Oil for a six-legged test platform is shared out at its three corners, and this block does it for two legs. It hangs on an upright steel face 150 mm wide, with two M12 threads 100 mm apart and 38 mm above the floor, and must stay clear of the floor. Pressure and return each need a G3/4 connection to the left, the right and the front, so that any block can stand at any corner and take the supply, and a G3/8 connection on top for each leg. Pressure is 200 bar. Up to 120 l/min passes through, and a leg draws 38 l/min at its fastest. Hoses must be reachable with a spanner on the finished machine; 12 blocks are needed a year.

Two straight galleries from end to end, one for pressure and one for return, give the left and right connections in one line each. At 18 mm diameter, 120 l/min flows at 2,000,000/254 = 7.9 m/s. The risers to the legs are 10 mm, which gives 8 m/s at 38 l/min. Their G3/8 ports have a 15.25 mm tap drill, as a 15.5 mm one would be 0.1 mm over the widest bore that the thread allows, 15.395 mm.

The galleries are staggered: pressure is 32 mm from the mounting face and 92 mm up, return 93 mm out and 48 mm up. So the front drillings and the risers reach their own gallery and pass the other, and the four top ports spread out for a spanner.

Two M12 screws go right through near the bottom, 18 mm up, with 10 mm of steel between them and the return ports' threads. The block's underside then hangs 20 mm above the floor.

It is milled on six sides from S355 to 150 x 125 x 125 mm, cross-drilled and blackened. Ports that a corner doesn't use are plugged.

CAD program (FreeCAD, mm):

```python
"""Manifold. Pressure and return galleries: mains at both ends and in front, two legs on top.

z = 0 is the block's underside, 20 mm above the floor; y = 0 is the mounting face.
"""

import math
import FreeCAD as App
import Part
from FreeCAD import Vector

X, Y, Z = Vector(1, 0, 0), Vector(0, 1, 0), Vector(0, 0, 1)
HANDS = (1, -1)


class Thread:
    def __init__(self, d, pitch, core):
        self.d = d
        self.pitch = pitch
        self.core = core  # tap drill or bore


G38 = Thread(16.662, 1.337, 15.25)
G34 = Thread(26.441, 1.814, 24.5)
PORT_DEPTH = {G38: 12, G34: 16}  # length of a fitting's stud
DRILL_POINT = 118


class Drilling:
    """A hole that enters at a point; depth is that of its full diameter."""

    def __init__(self, at, along, d, depth, thread=None, tapped=0, recess=None):
        self.at = at
        self.along = along
        self.d = d
        self.depth = depth
        self.thread = thread
        self.tapped = tapped
        self.recess = recess  # flat counterbore: diameter, depth


def tapped(at, along, thread, length):
    return Drilling(at, along, thread.core, round(length + 2.5 * thread.pitch), thread, length)


def port(at, along, thread, passage=None):
    """An oil port, and the passage (diameter, depth) that goes on from it."""
    return [tapped(at, along, thread, round(PORT_DEPTH[thread] + 1.6 * thread.pitch + 0.5))] + ([Drilling(at, along, *passage)] if passage else [])


BLOCK_EDGE = 2
MANIFOLD_W = 150
MANIFOLD_D = 125
MANIFOLD_H = 125
MANIFOLD_BOLT = (50, 18)
MANIFOLD_RISER_X = 32
GALLERIES = {"P": (-32, 92), "T": (-93, 48)}  # y, z of the pressure and return galleries
MANIFOLD_HEAD_SUNK = 14
MANIFOLD_HOLES = [Drilling((k * MANIFOLD_BOLT[0], -MANIFOLD_D, MANIFOLD_BOLT[1]), Y, 13.5, MANIFOLD_D + 1, recess=(20, MANIFOLD_HEAD_SUNK)) for k in HANDS]
for y, z in GALLERIES.values():
    MANIFOLD_HOLES += port((0, -MANIFOLD_D, z), Y, G34, (16, MANIFOLD_D + y))
    for k in HANDS:
        # the gallery is one bore, from the left end right through
        MANIFOLD_HOLES += port((k * MANIFOLD_W / 2, y, z), X * -k, G34, (18, MANIFOLD_W) if k < 0 else None)
        MANIFOLD_HOLES += port((k * MANIFOLD_RISER_X, y, MANIFOLD_H), Z * -1, G38, (10, MANIFOLD_H - z))


def half_section(points):
    """The half section of a round piece, from (diameter, z) pairs."""
    corners = [Vector(d / 2, 0, z) for d, z in points]
    return Part.Face(Part.makePolygon(corners + corners[:1]))


def drilled(holes):
    """The rooms that drill, tap and counterbore leave."""
    rooms = []
    for hole in holes:
        steps = [(hole.d, hole.depth)]
        if hole.thread:
            steps = [(hole.thread.d, hole.tapped), *steps]
        if hole.recess:
            steps = [hole.recess, *steps]
        points, z = [(0, 0)], 0
        for d, depth in steps:
            points += [(d, z), (d, depth)]
            z = depth
        points.append((0, hole.depth + steps[-1][0] / 2 / math.tan(math.radians(DRILL_POINT / 2))))
        room = half_section(points).revolve(Vector(0, 0, 0), Z, 360)
        room.Placement = App.Placement(Vector(*hole.at), App.Rotation(Z, hole.along))
        rooms.append(room)
    return rooms


manifold = Part.makeBox(MANIFOLD_W, MANIFOLD_D, MANIFOLD_H, Vector(-MANIFOLD_W / 2, -MANIFOLD_D, 0))
top_edges = [e for e in manifold.Edges if e.CenterOfMass.z > MANIFOLD_H - 0.1]
manifold = manifold.makeChamfer(BLOCK_EDGE, top_edges)
for room in drilled(MANIFOLD_HOLES):
    manifold = manifold.cut(room)

result = manifold
Part.show(result)
```
